This part carries the moving contact and the latching pawl of a breaker pole, turns 21 degrees with a 2 mm main pin, and must show green in a window only when the contacts are open, even if they weld, which holds it at about 15 degrees. Seen from the base side with the front to the right, and open, the contact's 2 mm pin lies 7 mm from the main pin at 139 degrees, the pawl's 11 mm away at 9, and the contact's tail needs a stop 9 mm away at 100; the contact fills 0.75 mm each side of the seam, pawl and latch lie 1.2 to 3 mm toward the cover, and a case boss stands 4.5 mm toward the base. The contact's stop also takes its spring's leg, and the opening spring pushes on a hub round the contact's pin, 4 mm toward the base. The latch turns on the main pin too, and needs a peg 5.1 mm from it at -76 degrees, to end its turn at 10.5 degrees and hold its spring's leg; the flag's lower edge, at -20 degrees, drives a lug of the latch that reaches 14.5 mm from the pin. A case stop 4.65 mm below the main pin and 8.5 mm to its right holds the open rocker. The window is 2.7 mm high with its top 1.45 mm below the main pin, the latch's red field reaches 13.4 mm from the pin and the window frame starts at 14.8; the pawl brings about 27 N (estimate), and 1.5 million are made a year.

To tell the truth about a welded contact, the green flag has to be one piece with whatever carries the contact. So I mould rocker and flag together in green, glass-filled PBT, which insulates, and takes up little moisture, so its pin holes keep their size.

- **Plate:** 2 mm thick, it runs beside the contact with 0.15 mm between them.
- **Pins:** three holes of 1.98 mm grip the 2 mm pins. The main hub is 5.4 mm long, since the pawl pushes to one side of the plate and would tilt a short one.
- **Flag:** 0.9 mm thick, it runs from 13.6 to 14.5 mm radius, between the red field and the frame. With a welded contact its lower edge is 14.5 x sin 5° = 1.3 mm below the pin, just above the window, so red shows.
- **Studs:** one of 3 mm stops the contact's tail. A second one, of 2.2 mm, stands below the main pin, where it ends the latch's turn and holds its spring's leg.

The model, in OpenSCAD:

```openscad
// Rocker. Carries pawl and contact.

$fn = 96;

PITCH = 17.8;
SIDE = PITCH / 2;
SEAM_Z = 4.15;
WALL = 1.4;
DRAFT = 0.5;
PLAY = 0.15;
PIN_GRIP = 0.02;
FLOOR = SIDE - WALL;
BEARING_Z = 6;
BASE_BEARING_Z = 4.5;
PIN_D = 2;
ROCKER_Z = [0.9, 2.9];
LATCH_Z = [-3, -1.2];
HUB_R = 2.2;
PEG_R = 1.1;
ANCHOR_R = 1.5;
PAWL_TAIL = 6.6;
HOOK_R = 8.8;
HOOK_ANGLE = -28;
HOOK_BACK = 2;
FLAG_R = [13.6, 14.5];
FLAG_EDGE = -20;
FLAG_SPAN = 16.5;
TRIP = 10.5;
eps = 0.001;

function polar(radius, angle) = radius * [cos(angle), sin(angle)];

PAWL_AT = polar(HOOK_R, HOOK_ANGLE) + polar(PAWL_TAIL, HOOK_ANGLE + 90);
CONTACT_AT = polar(7, 139);
STOP_AT = polar(9, 100);
LATCH_PEG_AT = polar(4, HOOK_ANGLE - TRIP) + polar(HOOK_BACK + PEG_R, HOOK_ANGLE - TRIP - 90);  // holds the latch spring's leg and ends the latch's turn
ROCKER_EDGE = polar(FLAG_R[0], FLAG_EDGE)[1];

face = ROCKER_Z[0];
back = ROCKER_Z[1];

function arc(centre, radius, start, size, steps = 12) =
    [for (i = [0 : steps]) centre + polar(radius, start + size * i / steps)];

// The arc that rounds an outer corner of a counterclockwise outline
function rounded(before, corner, after, radius) =
    let (u = (before - corner) / norm(before - corner),
         v = (after - corner) / norm(after - corner),
         half = acos(u * v) / 2,
         inward = (u + v) / norm(u + v),
         middle = atan2(-inward[1], -inward[0]))
    arc(corner + inward * radius / sin(half), radius, middle - 90 + half, 180 - 2 * half);

// A round boss from start to end; it narrows on the way by the draft.
module boss(radius, start, end, at = [0, 0]) {
    height = abs(end - start);
    translate([at[0], at[1], start])
        mirror([0, 0, end < start ? 1 : 0])
            translate([0, 0, -eps])
                cylinder(h = height + eps, r1 = radius + eps * tan(DRAFT), r2 = radius - height * tan(DRAFT));
}

module flag_sector() {
    polygon(concat([[0, 0]], arc([0, 0], FLAG_R[1], FLAG_EDGE, FLAG_SPAN)));
}

module plate() {
    stop_corners = [STOP_AT + [1.4, 1.9], STOP_AT + [-0.6, 1.6], CONTACT_AT + [-1, 2.6]];
    translate([0, 0, face])
        linear_extrude(back - face) {
            polygon(concat(
                [[-3, -3], LATCH_PEG_AT + [-1, -1.4], LATCH_PEG_AT + [1, -1.4], [5, ROCKER_EDGE],
                 polar(FLAG_R[0], FLAG_EDGE),
                 polar(FLAG_R[0] + 0.5, FLAG_EDGE + FLAG_SPAN / 2),
                 polar(FLAG_R[0], FLAG_EDGE + FLAG_SPAN),
                 PAWL_AT + [2.3, 0.6], PAWL_AT + [1.3, 2.3], stop_corners[0]],
                rounded(stop_corners[0], stop_corners[1], stop_corners[2], ANCHOR_R),  // this corner swings toward the copper braid that feeds the contact
                [stop_corners[2], CONTACT_AT + [-2.6, 1.2], CONTACT_AT + [-2.6, -1.2]]));
            flag_sector();
        }
}

module flag() {
    inset = (face + SEAM_Z) * tan(DRAFT);
    difference() {
        hull() {
            translate([0, 0, face])
                linear_extrude(eps) flag_sector();
            translate([0, 0, -SEAM_Z])
                linear_extrude(eps) offset(delta = -inset) flag_sector();
        }
        translate([0, 0, -SEAM_Z - eps])
            cylinder(h = face + SEAM_Z + 3 * eps, r1 = FLAG_R[0] + inset, r2 = FLAG_R[0]);
    }
}

difference() {
    union() {
        plate();
        flag();
        boss(ANCHOR_R, face, LATCH_Z[0], STOP_AT);
        boss(PEG_R, face, LATCH_Z[0] - 2, LATCH_PEG_AT);
        for (at = [[0, 0], PAWL_AT])
            boss(HUB_R, face, LATCH_Z[1] + PLAY, at);
        boss(HUB_R, back, BASE_BEARING_Z - PLAY);
        boss(HUB_R, back, BEARING_Z - PLAY, CONTACT_AT);
    }
    for (at = [[0, 0], PAWL_AT, CONTACT_AT])
        translate(at)
            cylinder(h = 2 * FLOOR, d = PIN_D - PIN_GRIP, center = true);
}
```
